Each battery of a diesel-hydraulic carrier leaves through an opening in the hull's flat belly, closed by a bolted steel cover. This part seals the cover. Datum: centre of the opening.

- Opening: 250 × 270 mm (x by y), corner radius 15 mm.
- Cover: 310 × 330 mm, corner radius 12 mm, 6.35 mm thick.
- Twelve M6 bolts: x = ±140 at y = ±50 and ±150; x = ±47 at y = ±150.
- Two M10 screws at x = 0, y = ±150, on which the cover is lowered.
- Mud and water outside; drips of hydraulic oil and diesel inside.
- The joint is opened whenever a battery is changed.
- Needed: 80 a year.

Oil and diesel decide the material: NBR stands both. The part is cut from closed-cell NBR sponge 3 mm thick, by knife or water jet, since 80 a year do not justify a die. A laser is ruled out because such sheet often contains PVC, which gives off hydrogen chloride when burnt.

It is one closed frame, so there is no joint to leak. The frame follows the cover outside and the opening inside, which gives a sealing face 30 mm wide all round. The bolts run along its middle, at most 100 mm apart.

The sheet is squeezed from 3 to 1.6 mm, or 47%, to take up unevenness in the welded belly; over a hollow 0.5 mm deep it is still squeezed by 30%. Sponge needs some 0.2 MPa for that, or 6.6 kN on 33,100 mm², and twelve M6 bolts at 9 kN give 108 kN. Solid rubber would not yield so far: 30 mm wide and 2 mm thick, gripped between two plates, it needs some 20 MPa to be squeezed by 20%. With plain bolt holes it would have 34,300 mm², on which the bolts give 3 MPa. That squeezes it by less than 0.1 mm, so hollows in the belly would stay open to water.

An M6 washer, 12 mm across and 1.6 mm thick, lies on the cover in each of the twelve bolt holes and stops the squeeze at 1.6 mm. The M10 screws have no such stop and are only nipped up.

The holes are 13 mm for the bolts with their washers and 11 mm for the lowering screws, so the rubber does not catch on the threads as the cover comes down. Beside the bolt holes 8.5 mm of rubber is left on each side; beside the lowering screws' holes it is 9.5 mm.

The part in build123d (millimetres):

```python
"""Belly gasket."""

from math import radians, sin, tan
from build123d import *

CLEAR = {3: 3.4, 4: 4.5, 5: 5.5, 6: 6.6, 8: 9, 10: 11, 12: 13.5, 16: 17.5, 20: 22}
GASKET = 3  # closed-cell sponge, squeezed to 1.6
STOP_HOLE = 13  # an M6 washer in each bolt hole stops the squeeze
BELLY_W = 310
BELLY_L = 330
BELLY_BOLTS = [(u, v) for u in (-140, 140) for v in (-150, -50, 50, 150)] + [(u, v) for u in (-47, 47) for v in (-150, 150)]
LOWERING = [(0, -150), (0, 150)]  # the cover rides down on two long screws
CUT = Mode.SUBTRACT


def outline(points, plane):
    """A face through corners (u, v) or (u, v, radius)."""
    ends, edges = [], []
    for k, p in enumerate(points):
        here = Vector(p[:2])
        back, on = ((Vector(points[(k + step) % len(points)][:2]) - here).normalized() for step in (-1, 1))
        if len(p) == 2:
            ends.append((here, here))
            continue
        half = radians(back.get_angle(on)) / 2
        ends.append((here + back * (p[2] / tan(half)), here + on * (p[2] / tan(half))))
        edges.append(Edge.make_three_point_arc(ends[-1][0], here + (back + on).normalized() * (p[2] / sin(half) - p[2]), ends[-1][1]))
    edges += [Edge.make_line(a[1], b[0]) for a, b in zip(ends, ends[1:] + ends[:1]) if (a[1] - b[0]).length > 1e-5]
    return plane * Face(Wire(edges))


def plate(points, plane, t, mode=Mode.ADD):
    extrude(outline(points, plane), t, dir=plane.z_dir, mode=mode)


def oblong(u, v, length, height, r=None):
    return [(u + a * length / 2, v + b * height / 2, *([r] if r else [])) for a, b in ((-1, -1), (1, -1), (1, 1), (-1, 1))]


def windows(plane, spots, length, height, r, depth):
    extrude([outline(oblong(u, v, length, height, r), plane) for u, v in spots], depth, dir=plane.z_dir, mode=CUT)


def holes(plane, spots, d, depth):
    with BuildSketch(plane) as sketch:
        with Locations(*spots):
            Circle(d / 2)
    extrude(sketch.sketch, depth, dir=plane.z_dir, mode=CUT)


def gasket(length, width, r, bolts):
    with BuildPart() as frame:
        plate(oblong(0, 0, length, width, 12), Plane.XY, GASKET)
        windows(Plane.XY, [(0, 0)], length - 60, width - 60, r, GASKET)
        holes(Plane.XY, bolts, STOP_HOLE, GASKET)
    return frame.part


with BuildPart() as frame:
    add(gasket(BELLY_W, BELLY_L, 15, BELLY_BOLTS))
    holes(Plane.XY, LOWERING, CLEAR[10], GASKET)

result = frame.part
```
